- Closes the housing of a spring-loaded latch bolt and anchors the cable that draws the bolt.
- Datum: the bolt's axis at the housing's flat outer face. The face reaches 22 mm from the axis on three sides and further on the fourth. The housing is aluminium, with a 21 mm chamber on the axis.
- A spring, 16 mm outside, pushes on the cap with 22 to 38 N.
- The cable adjuster sits on the axis, with an M6 thread 6 mm long. The cable's sheath pushes it toward the housing with up to 460 N.
- The bolt's 10 mm stem ends its stroke against the cap.
- Exposed to rain. One per lifter, 300 a year.

The large force, 460 N from the sheath, presses the cap on to the housing, so the screws have little more to hold than the spring's 38 N. Four M4 screws are ample. They sit at 14 mm each way from the axis, about 20 mm out, well clear of the 21 mm chamber.

The cap is a 44 mm square of 6061-T6, flush with the housing on three sides, with 3 mm corners. At 6 mm thick it gives the adjuster six full threads. The tapped hole is smaller than the 10 mm stem, so the stem lands on solid metal round it, and the spring bears outside that.

It is cut by laser, drilled, tapped and powder coated; no face needs milling.

The part in CadQuery (millimetres):

```python
"""Latch cap."""

import cadquery as cq

CLEARANCE = {3: 3.4, 4: 4.5, 5: 5.5, 6: 6.6, 8: 9.0, 10: 11.0}
NOSE_HALF = 22
LATCH_CAP_T, LATCH_SCREW = 6, 14

result = (
    cq.Workplane("XY")
    .rect(2 * NOSE_HALF, 2 * NOSE_HALF)
    .extrude(LATCH_CAP_T)
    .edges("|Z")
    .fillet(3)
    .faces(">Z")
    .workplane(origin=(0, 0, LATCH_CAP_T))
    .hole(6)
    .faces(">Z")
    .workplane(origin=(0, 0, LATCH_CAP_T))
    .rarray(2 * LATCH_SCREW, 2 * LATCH_SCREW, 2, 2)
    .hole(CLEARANCE[4])
)
```
